A welder takes hold of this piece to lead a robot's torch along a seam, and it also carries the torch. The robot's face below is ISO 9409-1-50-4-M6: four M6 threads on Ø50, a Ø31.5 recess 6 mm deep, and a Ø6 dowel midway between two screws, standing 6 mm proud. A Ø68 collision sensor sits 44 mm above that face, with a Ø36 spigot 3 mm long and four M4 screws on Ø56, turned 25° from the M6 ones. Two M8×1 push buttons and an M8×1 gland for a Ø4 lead go in the side, with wires between them and up to the sensor. The Ø22 torch hose may be clipped to either side. The load is 3 kg about 155 mm from the robot's face, near spatter. 300 a year.

A round body that joins two round faces is a turned part. 6061-T6, anodised black, is light and takes the threads.

It is Ø68, flush with the sensor. Its 44 mm length is less than a hand's width, so part of the hand lies on its neighbours. A 4 mm spigot centres it on the robot. The Ø36 bore centres the sensor and leaves room for the wires.

The M6 screws are sunk in Ø11 pockets from the sensor side, with 7 mm of metal under their heads, so short screws do and nothing sticks out. The load of 3 × 9.81 × 0.155 = 4.6 N m is small for four M6. The pockets leave 1.5 mm to the bore and 3.5 mm to the outside.

The buttons sit 60° apart, 26 mm up, where a thumb reaches both whichever side the hose is on. They and the gland pass between the pockets into the bore, each on a Ø13 flat. Two M3 threads on either side, at 90° and 270°, take the hose clip. The buttons are at 150° and 210°, midway between the two sides, so a Ø22 hose on either one stays about 30 mm from the nearer button's centre. At 240° and 300° they would stand astride the pair at 270°: their centres are only 34 mm apart, so a hose clipped there would fill the gap and bar the thumb's way.

CAD program (CadQuery, mm):

```python
"""Teaching grip."""

from math import cos, radians, sin
import cadquery as cq

PITCH = {2: 0.4, 3: 0.5, 4: 0.7, 5: 0.8, 6: 1, 8: 1, 16: 1.5}  # M8 is the fine thread of the buttons and the gland
CLEAR = {2: 2.4, 3: 3.4, 4: 4.5, 5: 5.5, 6: 6.6}
LEAD_IN = 0.5
EDGE = 0.3
PLAY = 0.04
DOWEL_PLAY = 0.03
FLANGE_D = 68
FACE_PCD = 50
FACE_RECESS = 31.5
FACE_DOWEL = 6
FACE_TURN = 45
LEAD_ANGLE = 30
SIDE_SPOT = 13
SIDE_FACE = 32.5
GRIP_L = 44
GRIP_BORE = 36
GRIP_SEAT = 7
BUTTON_Z = 26
BUTTON_ANGLES = (150, 210)  # midway between the hose clip's two sides
GRIP_SCREW_ANGLES, GRIP_SCREWS = (90, 270), (15, 28)
SENSOR_PCD = 56


def polar(d, angles):
    return [(d / 2 * cos(radians(a)), d / 2 * sin(radians(a))) for a in angles]


def top(z):
    return cq.Workplane("XY", origin=(0, 0, z))


def under(z):
    return cq.Workplane(cq.Plane((0, 0, z), (1, 0, 0), (0, 0, -1)))


def side(angle, radius, z):
    """A face on the side of a round piece, looking outward."""
    (x, y), = polar(2, [angle])
    return cq.Workplane(cq.Plane((radius * x, radius * y, z), (0, 0, 1), (x, y, 0)))


def chamfered(profile):
    """The corners (r, z) of a turned profile; a third number chamfers that corner."""
    points = []
    for k, (r, z, *size) in enumerate(profile):
        here = cq.Vector(r, z)
        ends = [cq.Vector(*profile[n % len(profile)][:2]) for n in (k - 1, k + 1)]
        points += [here + (end - here).normalized() * size[0] for end in ends] if size else [here]
    return [(p.x, p.y) for p in points]


def turned(profile):
    """A turned piece."""
    return cq.Workplane("XZ").polyline(chamfered(profile)).close().revolve(360, (0, 0), (0, 1))


def blind_hole(d, depth, pilot, pilot_depth):
    """A blind hole down from the origin, with the drill's point at its end."""
    return turned([(0, 0), (d / 2, 0), (d / 2, -depth), (pilot / 2, -depth),
                   (pilot / 2, -pilot_depth), (0, -pilot_depth - 0.3 * pilot)]).val()


r, spigot = FLANGE_D / 2, (FACE_RECESS - PLAY) / 2
grip = turned([(12.5, -4, EDGE), (spigot, -4, LEAD_IN), (spigot, 0), (r, 0, 1), (r, GRIP_L, 1),
               (GRIP_BORE / 2, GRIP_L, LEAD_IN), (GRIP_BORE / 2, 4), (12.5, 4)])

# Flange screws, sensor screws, flange dowel, then gland and buttons.
grip = (
    grip.copyWorkplane(top(GRIP_L))
    .pushPoints(polar(FACE_PCD, range(0, 360, 90)))
    .cboreHole(CLEAR[6], 11, GRIP_L - GRIP_SEAT)
)

sensor_hole = blind_hole(4, 8, 4 - PITCH[4], 8 + 3 * PITCH[4])
grip = (
    grip.copyWorkplane(top(GRIP_L))
    .pushPoints(polar(SENSOR_PCD, range(25, 360, 90)))
    .cutEach(lambda loc: sensor_hole.moved(loc), True)
)

dowel_d = FACE_DOWEL + DOWEL_PLAY
dowel_hole = blind_hole(dowel_d, 6.5, round(dowel_d - 0.2, 1), 7.5)
grip = (
    grip.copyWorkplane(under(0))
    .pushPoints(polar(FACE_PCD, [-FACE_TURN]))
    .cutEach(lambda loc: dowel_hole.moved(loc), True)
)

for angle in (LEAD_ANGLE, *BUTTON_ANGLES):
    grip = (
        grip.copyWorkplane(side(angle, FLANGE_D / 2, BUTTON_Z))
        .pushPoints([(0, 0)])
        .cboreHole(8, SIDE_SPOT, FLANGE_D / 2 - SIDE_FACE, 17)
    )

# Two threads in each side, for a hose clip; button screws close them.
for angle in GRIP_SCREW_ANGLES:
    grip = (
        grip.copyWorkplane(side(angle, FLANGE_D / 2, 0))
        .pushPoints([(z, 0) for z in GRIP_SCREWS])
        .hole(3, 4)
    )

result = grip
```
